A worm wheel is dropped into its gearbox through a 59.5 mm bore. Your part closes that bore and holds the second bearing of the wheel's shaft. The gearbox is the wrist of a disposal robot.

Measure along the shaft from the wheel's middle plane.
- Wheel: side face at 7.
- Bearing: 20 × 32 × 7, from 7.5 to 14.5, pushed in with its shaft.
- Gearbox face: at 16. A flat cover lies on it, so nothing may stand out.
- Worm: it crosses the wheel at a right angle in the middle plane, 35 mm from the shaft's axis, and is 25 mm across.

The bearing passes up to 2 kN sideways to the gearbox wall. Grease must stay in. We build 100 robots a year with one wrist each.

The worm decides the shape. A plain disc as thick as the bearing would run into it, because the worm reaches 12.5 mm to each side of the middle plane. So the cap is full size only at its outer end and tapers inwards, from 59.46 mm to 48 mm across. That keeps about 0.5 mm clear of the worm all the way.

I turn it from 6061 in two set-ups and anodise it. The rim is 4 mm thick and ends flush with the gearbox face. It carries the bearing's 2 kN into the wall at 2,000 / (59.5 × 4) = 8.4 MPa on average. Flange compound in the 0.04 mm gap fixes it and keeps the grease from passing the rim. The bearing's middle is at 11 and the rim's at 14, so the load also tips the cap with 2,000 × 3 = 6,000 N mm. The compound holds that at 6,000 / (π × 29.75² × 4) = 0.5 MPa in shear, a small part of its strength.

The bearing sits in a 32.02 mm bore with retaining compound, since it has to slide in together with its shaft. A lip with a 28 mm hole stands 0.1 mm off the outer ring, so the cap doesn't squeeze the bearings. Through that hole an open bearing would let the grease out, so fit one with rubber seals on both sides (6804-2RS).

CAD program (build123d, mm):

```python
"""Wrist cap."""

import math
from build123d import *

END_FLOAT = 0.1
K5 = 0.01
SLIDE = 0.02


def seated(d, section, over=K5):
    """The half section with its bearing seats of that diameter brought to their fit."""
    return [(r + over / 2 * (r == d / 2), z) for r, z in section]


WRIST_CAP = seated(32, [(16.4, 7.5), (24, 7.5), (27, 10.5), (29.73, 12), (29.73, 16), (14, 16), (14, 14.5 + END_FLOAT), (16, 14.5 + END_FLOAT), (16, 7.9)], SLIDE)
WAY = {sign + axis: Vector(*(k * (axis == a) for a in "xyz")) for sign, k in (("+", 1), ("-", -1)) for axis in "xyz"}


def point(face, level, p):
    return Vector({"x": (level, p[0], p[1]), "y": (p[0], level, p[1]), "z": (p[0], p[1], level)}[face[1]])


def path(face, level, corners, closed=True):
    """Lines from corner to corner, with a tangent arc at each corner that has a radius."""
    spots, turns = [point(face, level, c) for c in corners], []
    for k, (corner, p) in enumerate(zip(corners, spots)):
        if len(corner) < 3 or not corner[2]:
            turns.append([p])
            continue
        a, b, r = (spots[k - 1] - p).normalized(), (spots[(k + 1) % len(spots)] - p).normalized(), corner[2]
        half = math.acos(a.dot(b)) / 2
        turns.append([p + a * (r / math.tan(half)), p + (a + b).normalized() * (r / math.sin(half) - r), p + b * (r / math.tan(half))])
    edges = []
    for k, turn in enumerate(turns):
        if (k or closed) and (turn[0] - turns[k - 1][-1]).length > 1e-6:
            edges.append(Edge.make_line(turns[k - 1][-1], turn[0]))
        if len(turn) == 3:
            edges.append(Edge.make_three_point_arc(*turn))
    return Wire(edges)


def facing(face, wire):
    flat = Face(wire)
    return flat if flat.normal_at().dot(WAY[face]) > 0 else -flat


def sketch(face, level, corners):
    return facing(face, path(face, level, corners))


def half_section(corners):
    return sketch("-y", 0, corners)


with BuildPart() as cap:
    revolve(half_section(WRIST_CAP), Axis.Z)

result = cap.part
```
